Four motors and the main boards of a small racing drone hang on this frame, which lies in the foot of the drone's hollow fins. From its centre, the motors sit against its underside at radius 98 mm on the diagonals, each with M3 threads 3.2 mm deep on a 16 mm circle and, in the middle, a 3.8 mm screw head that stands 1.8 mm proud; the fins leave a room that narrows from 10.9 mm wide at radius 29.5 to 9.9 mm at radius 31 and 7.9 mm at the motors, where it opens into a round room 22.3 mm across, and have M2 threads above it at radii 46 and 78. Boards mount on a 30.5 mm square with M3 screws, and on a 20 mm square with M2 screws that need threads here. Each motor pushes with 20 N and twists with 0.2 N m, outdoors; 150 frames a year.

Everything that must stay in line sits on one flat plate, so it is routed in one piece from 4 mm 7075-T6. The metal is stiff and takes the M2 threads directly.

The arms fill the fins' room less 0.25 mm a side, from 9.4 mm wide at radius 31 to 7.4 mm at the motors, because width gives stiffness against sideways shake. The weakest section is at the inner fin screw. There 6.3 mm of width is left beside a 2.6 mm hole, 52 mm from the motor: 1,040 N mm / 16.9 mm³ = 62 MPa, far below yield.

The motor pads are thinned to 3 mm, so an M3 x 6 screw gets 3 mm of thread in the motor without passing through it. A 7 mm eye clears the screw head on the motor's shaft. The arms meet the hub in 5 mm radii, which spread the stress and suit a round cutter.

The part in FreeCAD (millimetres):

```python
"""Motor cross."""

import math

import FreeCAD as App
import Part
from FreeCAD import Vector

BARREL_R = 29.5
ARM_ANGLES, MOTOR_R = (45, 135, 225, 315), 98
FIN_T = 12
FIN_TIP_T = 10
M3_CLEAR = 3.2
CROSS_T = 4
CROSS_HUB_W = 13
ARM_INSET = 1.3
CROSS_TAPER = (26, 31)
CROSS_PAD_D = 21.5
CROSS_EYE_D = 7
CROSS_ROOT_FILLET, CROSS_PAD_T, CROSS_SPOT_D = 5, 3, 22
ARM_SCREWS_AT, ARM_SCREW_HOLE = (46, 78), 2.6  # two M2 screws draw each arm against its fin
STACK_PITCH, VIDEO_PITCH, MOTOR_PCD = 30.5, 20, 16  # the standard FPV board and motor patterns
UP = Vector(0, 0, 1)


def fin_thickness(radius):
    return FIN_T + (FIN_TIP_T - FIN_T) * (radius - BARREL_R) / (MOTOR_R - BARREL_R)


def arm_width(radius):
    """An arm of the cross fills its fin, for stiffness."""
    return fin_thickness(radius) - 2 * ARM_INSET


def cross_outline(play=0.0):
    """The motor cross; with play, its seat in the body."""
    hub = CROSS_HUB_W / 2 + play
    half = [(0, hub), (CROSS_TAPER[0], hub), *((radius, arm_width(radius) / 2 + play) for radius in (CROSS_TAPER[1], MOTOR_R))]
    points = [Vector(x, -y, 0) for x, y in half] + [Vector(x, y, 0) for x, y in half[::-1]]
    arm = Part.Face(Part.makePolygon(points + points[:1])).extrude(UP * CROSS_T)
    # the pad's seam lies inside the arm
    centre = Vector(MOTOR_R, 0, 0)
    pad = Part.makeCylinder(CROSS_PAD_D / 2 + play, CROSS_T, centre).rotated(centre, UP, 180)
    arm = arm.fuse(pad).removeSplitter()
    arms = [arm.rotated(Vector(), UP, angle) for angle in ARM_ANGLES]
    body = arms[0].multiFuse(arms[1:]).removeSplitter().Solids[0]
    # upright edges where neighbouring arms meet
    roots = [
        e for e in body.Edges
        if abs(e.CenterOfMass.z - CROSS_T / 2) < 1e-4
        and math.hypot(e.CenterOfMass.x, e.CenterOfMass.y) < 2 * hub
    ]
    return body.makeFillet(CROSS_ROOT_FILLET, roots)


def polar(radius, angle):
    return Vector(radius * math.cos(math.radians(angle)), radius * math.sin(math.radians(angle)), 0)


def grid(pitch):
    return [Vector(x * pitch / 2, y * pitch / 2, 0) for x in (-1, 1) for y in (-1, 1)]


def hole(radius, position):
    return Part.makeCylinder(radius, CROSS_T + 2, position - UP)


ARM_SCREWS = [polar(radius, angle) for angle in ARM_ANGLES for radius in ARM_SCREWS_AT]

holes = [hole(CROSS_EYE_D / 2, Vector())]
holes += [hole(M3_CLEAR / 2, p) for p in grid(STACK_PITCH)]
holes += [hole(2 / 2, p) for p in grid(VIDEO_PITCH)]  # M2
holes += [hole(ARM_SCREW_HOLE / 2, p) for p in ARM_SCREWS]
spots = []
for angle in ARM_ANGLES:
    motor = polar(MOTOR_R, angle)
    holes.append(hole(CROSS_EYE_D / 2, motor))
    holes += [hole(M3_CLEAR / 2, motor + polar(MOTOR_PCD / 2, angle + turn)) for turn in (45, 135, 225, 315)]
    # spot face for the motor screws
    spots.append(Part.makeCylinder(CROSS_SPOT_D / 2, CROSS_T, motor + UP * CROSS_PAD_T))

cross = cross_outline().cut(holes).cut(spots)

result = cross
Part.show(result)
```
